A cargo drone's box-shaped fuselage needs a cross frame where its batteries, landing gear and slung load hang. Measured from the centre of the section, the flanks' inner faces are at x ±109 mm, and deck and belly at z ±121. A 3 x 25 mm stringer runs along each flank at mid-height. M5 screws enter from the flanks at z ±90 and from the deck at x ±30, and M6 screws from below at x ±88. All lie in the frame's mid-plane.

In a 2.5 g pull the two lower screws bring in 2.3 kN together, which must reach the bonded flanks. Leads pass through the frame up to 86 mm from the centreline. It must be light and stand damp. We need 120 a year.

The frame collects screw loads at its corners and hands them to the flanks, so it can be a ring. I mill it from 12 mm 6061-T6 plate. That thickness leaves 3 mm of metal on each side of an M6 thread in the edge.

The opening is 198 x 214 mm with its corners cut off diagonally. The sides are 10 mm wide and the top and bottom 14 mm. The diagonals leave about 22 mm behind the flank screws and 32 mm above the lower M6 screws, enough for threads 11 and 13.5 mm deep. The deck's threads are only 9.5 mm deep, to stay within the 14 mm rim.

Notches 33 mm high let the stringers run past, with 6.9 mm of rim left behind them. The remaining edges give about 2,400 mm² of bond on each flank, so 2.3 kN makes a shear of about 0.5 MPa. The edge holes are tapped in a jig.

CAD program (FreeCAD, mm):

```python
"""Main frame."""

import FreeCAD as App
import Part
from FreeCAD import Vector
from math import sin, tan

HALF_W = 110
MID_H = 121
SKIN = 1
FRAME_T = 12
FRAME_RIM = 12
MAIN_SCREW_Z = 90
STRINGER_H, STRINGER_T = 25, 3
BEAM_SCREW_X = 30
BEARER_SCREW_X = 88
PITCH = {3: 0.5, 4: 0.7, 5: 0.8, 6: 1, 8: 1.25, 10: 1.5}
SIDES = (1, -1)
X, Y, Z = Vector(1, 0, 0), Vector(0, 1, 0), Vector(0, 0, 1)


def outline(*corners):
    """A face in (x, z) through corners (u, v, radius)."""
    points, stops = [Vector(c[0], 0, c[1]) for c in corners], []
    for k, corner in enumerate(corners):
        p = points[k]
        a = (points[k - 1] - p).normalize()
        b = (points[(k + 1) % len(points)] - p).normalize()
        half = a.getAngle(b) / 2
        run = corner[2] / tan(half)
        middle = (a + b).normalize() * (corner[2] * (1 / sin(half) - 1))
        stops.append((p + a * run, p + middle, p + b * run))
    edges = []
    for stop, following in zip(stops, stops[1:] + stops[:1]):
        edges.append(Part.Arc(*stop).toShape())
        if (following[0] - stop[-1]).Length > 1e-6:
            edges.append(Part.LineSegment(stop[-1], following[0]).toShape())
    return Part.Face(Part.Wire(edges))


def rounded(u0, u1, v0, v1, radius):
    return outline((u0, v0, radius), (u1, v0, radius), (u1, v1, radius), (u0, v1, radius))


def along_y(face, start, end):
    """Extrudes a face in (x, z)."""
    return face.translated(Y * start).extrude(Y * (end - start))


def tapped(points, way, d, depth):
    """Blind threads, drilled two pitches deeper."""
    core, drilled = (d - PITCH[d]) / 2, depth + 2 * PITCH[d]
    tool = Part.makeCylinder(d / 2, depth).multiFuse([
        Part.makeCylinder(core, drilled - depth, Vector(0, 0, depth)),
        Part.makeCone(core, 0, 0.6 * core, Vector(0, 0, drilled)),
    ])
    turn = App.Rotation(Z, way)
    return [tool.transformed(App.Placement(p, turn).toMatrix()) for p in points]


INNER_W = HALF_W - SKIN


def frame_blank(h):
    """A frame's plate, notched for both stringers."""
    w, t, notch = INNER_W, FRAME_T / 2, STRINGER_H / 2 + 4
    plate = along_y(rounded(-w, w, -h, h, 4), -t, t)
    for s in SIDES:
        plate = plate.cut(along_y(rounded(s * (w - STRINGER_T - 0.1), s * (w + 10), -notch, notch, 3.5), -t, t))
    return plate


w, h, t = INNER_W, MID_H, FRAME_T / 2
frame = frame_blank(h)
u, v = w - FRAME_RIM + 2, h - FRAME_RIM - 2
corners = [(u, v - 32), (u - 26, v), (26 - u, v), (-u, v - 32)]
frame = frame.cut(along_y(outline(*[(s * x, s * z, 14) for s in SIDES for x, z in corners]), -t, t))

holes = []
for s in SIDES:
    holes += tapped([Vector(s * w, 0, z * MAIN_SCREW_Z) for z in SIDES], X * -s, 5, 11)
holes += tapped([Vector(s * BEAM_SCREW_X, 0, h) for s in SIDES], Z * -1, 5, 9.5)
holes += tapped([Vector(s * BEARER_SCREW_X, 0, -h) for s in SIDES], Z, 6, 13.5)
for hole in holes:
    frame = frame.cut(hole)

result = frame.removeSplitter()
Part.show(result)
```
